- Eight of these carry rollers that two swinging gear discs push round; they turn the output flange. 16,000 a year.
- Datum: the flange's face towards the discs.
- Flange: reamed bore Ø12, 15.5 deep, on an 88 mm circle; nothing may stick out at its far side.
- Roller: bore 12.1, outside 15.9, 29 long, starting 0.5 from the flange. It must turn freely and stay on while the unit is handled.
- Discs: 13 thick, centred 7 and 23 out, with 22 mm holes that swing 3 mm about the pin.
- The pins are lowered blind into those holes.
- From 29.7 out, a fixed ring of 105 mm bore surrounds the circle.
- Peak force 1.6 kN, at worst on the far disc. Packed in grease.

The pin is a cantilever, and the far disc is the hard case: 1,608 N x 23 mm over a section modulus of 171 mm³ gives 216 MPa at the flange. Through-hardened 100Cr6 carries that and gives the roller a hard track.

At 16,000 a year the blank is cold headed, which forms the head without cutting, and the shank is plunge ground to 12.03 for a press fit of 0.03.

The pin is 45 long under the head: 15.3 sits in the flange, just short of its far side, and 29.7 stands free, so the roller has 0.7 of end play. The head is 15 across. That keeps the roller on, stays inside the roller's own diameter so it can't touch a disc, and clears the fixed ring by 1 mm. Its 1.5 mm cone leads the pin into the holes.

CAD program (CadQuery, mm):

```python
"""Output pin. z = 0 is the underside of its head, and z runs toward the flange, whose face lies at z = 29.7."""

import cadquery as cq

LEAD = 0.5  # lead-in chamfers
PRESS = 0.03  # on the shaft
OUTPUT_PIN_D, OUTPUT_PIN_L = 12, 45
PIN_HEAD_D, PIN_HEAD_T, PIN_HEAD_CONE = 15, 2, 1.5  # the head keeps the roller on, and leads it into the discs

OUTPUT_PIN_R = (OUTPUT_PIN_D + PRESS) / 2

pin = (
    cq.Workplane("XY")
    .circle(OUTPUT_PIN_R)
    .extrude(OUTPUT_PIN_L)
    .faces(">Z")
    .chamfer(LEAD)
)
head = (
    cq.Workplane("XY")
    .circle(PIN_HEAD_D / 2)
    .extrude(-PIN_HEAD_T)
    .faces("<Z")
    .chamfer(PIN_HEAD_CONE)
)

result = pin.union(head)
```
